Behind the cane of a nightstand drawer sits the board that joins knob and drawer box; with two drawers each, 6,000 are needed a year. Cane 1 mm thick and a 3 mm frame, 394 × 147 mm, are glued on its face, the cane lying within the frame's thickness in a 1 mm deep rebate, and the finished front may be 15 mm thick. A 1 mm strip then goes round all edges, making 396 × 149. Heights count from that finished lower edge. The drawer's side walls meet the rear 179.5 mm either side of centre, up to height 115, each with a connector bolt at 93 (11 mm thread for a 5 mm hole) and a 6 mm dowel at 43 that enters 11 mm. A 3 mm drawer bottom, 355 wide, enters 5.5 mm at height 26.5. The knob's M4 screw passes through the centre, at 74.5. A tug of 100 N must do no harm.

With 3 mm taken by the frame, 12 mm is left for the board, and I use all of it because the bolts need 11 mm of thread. It is faced MDF, 394 × 147 mm, sawn and then routed on its rear.

The board stays solid behind the cane, so the knob pulls on wood and not on the weave. Its 4.5 mm hole clears the M4 screw, and a broad washer spreads the tug. This prises about the walls' tops, so each bolt takes 100 × 40.5 / (2 × 22) = 92 N. That thread in thin board needs a pull test.

The 5 mm bolt holes and 6 mm dowel holes go right through, since blind ones would leave no useful board. Bolts and dowels stop 1 mm short of the face, and cane and frame cover the holes. The groove is 3.4 wide, 6 deep and 361.8 long, with round ends beyond the drawer bottom's square corners.

The part in CadQuery (millimetres):

```python
"""Drawer front."""

import cadquery as cq

WIDTH = 430
BOARD, BAND = 15, 1
INNER = WIDTH - 2 * BOARD
GROOVE_W, GROOVE_D, GROOVE_PLAY = 3.4, 6, 0.5
BOLT_PILOT = 5
DOWEL_D = 6
GAP, FRONT_H = 2, 149
FRONT_W = INNER - 2 * GAP
FRAME_T = 3  # a frame glued on each front makes up its thickness and traps the cane; the bands cover the seam
FRONT_T = BOARD - FRAME_T
KNOB_HOLE = 4.5
SLIDE_SPACE = 13
BOX_W = INNER - 2 * SLIDE_SPACE
BOX_RISE = 15
BOX_X = (BOX_W - BOARD) / 2
BOX_INNER = BOX_W - 2 * BOARD
BOX_GROOVE_Z = 11.5
BOX_DOWEL_Z = 28
BOX_CAM_Z = 78
BASE_W = BOX_INNER + 2 * (GROOVE_D - GROOVE_PLAY)
FRONT_GROOVE_L = BASE_W + 2 * GROOVE_W
HANDS = (1, -1)
FRONT_BOLTS = [(hand * BOX_X, BOX_RISE + BOX_CAM_Z) for hand in HANDS]
FRONT_DOWELS = [(hand * BOX_X, BOX_RISE + BOX_DOWEL_Z) for hand in HANDS]

front = (
    cq.Workplane("XY")
    .pushPoints([(0, FRONT_H / 2)])
    .rect(FRONT_W - 2 * BAND, FRONT_H - 2 * BAND)
    .extrude(-FRONT_T)
    .pushPoints([(0, BOX_RISE + BOX_GROOVE_Z)])
    .slot2D(FRONT_GROOVE_L, GROOVE_W)
    .cutBlind(-GROOVE_D)
    .pushPoints(FRONT_BOLTS)
    .hole(BOLT_PILOT)
    .pushPoints(FRONT_DOWELS)
    .hole(DOWEL_D)
    .pushPoints([(0, FRONT_H / 2)])
    .hole(KNOB_HOLE)
)

result = front
```
